Installers want to write or print a character on each leg of a two-fibre cord, close to the plug. Please design the ring that carries it.

The leg is a round PVC jacket, 2.0 mm across. The ring is threaded on before the plug is built, pushed along by hand to its place, and must then stay there while the cord is handled. It must not squeeze the fibre inside. The other leg runs alongside, 6.25 mm away centre to centre, and has a ring of its own at nearly the same place. Along the leg there is about 6 mm to spare. Indoor use only. Each cord needs four, so 800,000 a year, and they should cost next to nothing.

A plain ring cut from extruded tube is the cheapest answer: one section, no mould, and a plain cut to length.

Soft PVC lets the ring hold itself. Its bore is 1.8 mm on a 2.0 mm jacket, so it stretches by about a tenth, enough to stay put by friction while a hand can still push it. A soft grade, with a modulus of about 10 MPa, keeps the pressure on the jacket low, at roughly 0.5 MPa. The 4.4 mm length does not change that pressure, but adds to the friction.

That length also leaves room for a character about 3 mm tall. The outside is 3.5 mm, which gives a broader face to write on than the jacket itself, and two rings side by side still have 2.75 mm between them.

The part in FreeCAD (millimetres):

```python
"""Marker ring."""

import FreeCAD as App
import Part
from FreeCAD import Vector

MARKER_L = 4.4
MARKER_D = 3.5
MARKER_BORE = 1.8

origin = Vector(0, 0, 0)
axis = Vector(1, 0, 0)

marker = Part.makeCylinder(MARKER_D / 2, MARKER_L, origin, axis).cut(
    Part.makeCylinder(MARKER_BORE / 2, MARKER_L, origin, axis)
)

result = marker
Part.show(result)
```
